Eight tips are locked at once by pushing eight thin sleeves down 0.7 mm. One plate has to push them all, evenly. 500 a year.

Datum: z = 0 at the head slide's reference level. The sleeves are stainless tubes of 7 mm at x 20.5, 9 mm apart, from y -60 to y 3. They are to be joined permanently to the plate while a fixture holds them level. The motor's screw works in a polymer nut with an M8 x 1 thread, at (8.5, -28.5). Two 4 mm pins at (8.5, -48.5) and (8.5, -8.5) stand up from the plate and slide in the block above, 17.5 mm deep.

That block's underside is at z 20, where the plate rests when released. Below, another plate rises to z 12.5. Each sleeve needs 25 N, and the motor can give 350 N in all.

Brass solders well to the tubes and mills and reams cleanly, so the plate is milled from it. Soldering in 7.05 mm holes lets each tube settle at the fixture's height before it is fixed.

The plate may come down 0.7 mm and must stay above z 12.5, so its underside can't lie below z 13.2. I make it 6.5 mm thick, down to z 13.5.

It is a bar of 12 x 75 mm for the tubes, with a 48 mm wide lug for nut and pins. Between tubes 1.95 mm of brass remains. The bending moment in the middle is 25 x (4.5 + 13.5 + 22.5 + 31.5) = 1,800 N mm. The weakest section lies about 2.5 mm beside it, where the holes for nut and tube leave 12.4 mm of width. Even the full moment over 12.4 x 6.5² / 6 = 87 mm³ is only 21 MPa.

The nut pushes 12 mm off the tubes' line. The resulting 200 N x 12 mm goes into the two pins, pressed into 3.98 mm seats.

CAD program (CadQuery, mm):

```python
"""Squeeze plate. Here z = 0 is its underside, which lies at z 13.5 from the head slide's datum when released.
Its polymer nut has no backlash, and insulates the motor from the plate, whose sleeves touch the probes that sense the liquid."""

import cadquery as cq

LEAD_IN = 0.3
TIGHT = {3: 2.98, 4: 3.98, 6: 5.98}

WELL_PITCH = 9
PROBE_X = 20.5
YOKE_Z = 13.5
SQUEEZE_TUBE = (7, 0.4)
HEAD_MID = -28.5
HEAD_PROBES = [(PROBE_X, HEAD_MID + WELL_PITCH * (k - 3.5)) for k in range(8)]
HEAD_HALF = 37.5
HEAD_HOLDER_Z = 20
HEAD_Q_SCREW = (8.5, HEAD_MID)
HEAD_Q_NUT = 8
HEAD_YOKE_PINS = [(HEAD_Q_SCREW[0], HEAD_MID + s * 20) for s in (-1, 1)]

SQUEEZE_PLATE_T = HEAD_HOLDER_Z - YOKE_Z

t = SQUEEZE_PLATE_T

bar = (
    cq.Workplane("XY", origin=(14.5, HEAD_MID, 0))
    .box(12, 2 * HEAD_HALF, t, centered=(False, True, False))
    .edges("|Z")
    .fillet(2)
)
tongue = (
    cq.Workplane("XY", origin=(2, HEAD_MID, 0))
    .box(12.5, 48, t, centered=(False, True, False))
    .edges("|Z and <X")
    .fillet(4)
)

# the inner corners where the tongue meets the bar
plate = (
    bar.union(tongue)
    .edges("|Z")
    .edges(cq.selectors.BoxSelector((14, HEAD_MID - 25, -1), (15, HEAD_MID + 25, t + 1)))
    .fillet(5)
)

plate = (
    plate.faces(">Z")
    .workplane(origin=(0, 0, 0))
    .pushPoints(HEAD_PROBES)
    .hole(SQUEEZE_TUBE[0] + 0.05)
)
plate = (
    plate.faces(">Z")
    .workplane(origin=(0, 0, 0))
    .pushPoints([HEAD_Q_SCREW])
    .hole(HEAD_Q_NUT)  # a pitch of 1
)

# reamed holes with a lead-in at the mouth
plate = (
    plate.faces(">Z")
    .workplane(origin=(0, 0, 0))
    .pushPoints(HEAD_YOKE_PINS)
    .cskHole(TIGHT[4], TIGHT[4] + 2 * LEAD_IN, 90)
)

result = plate
```
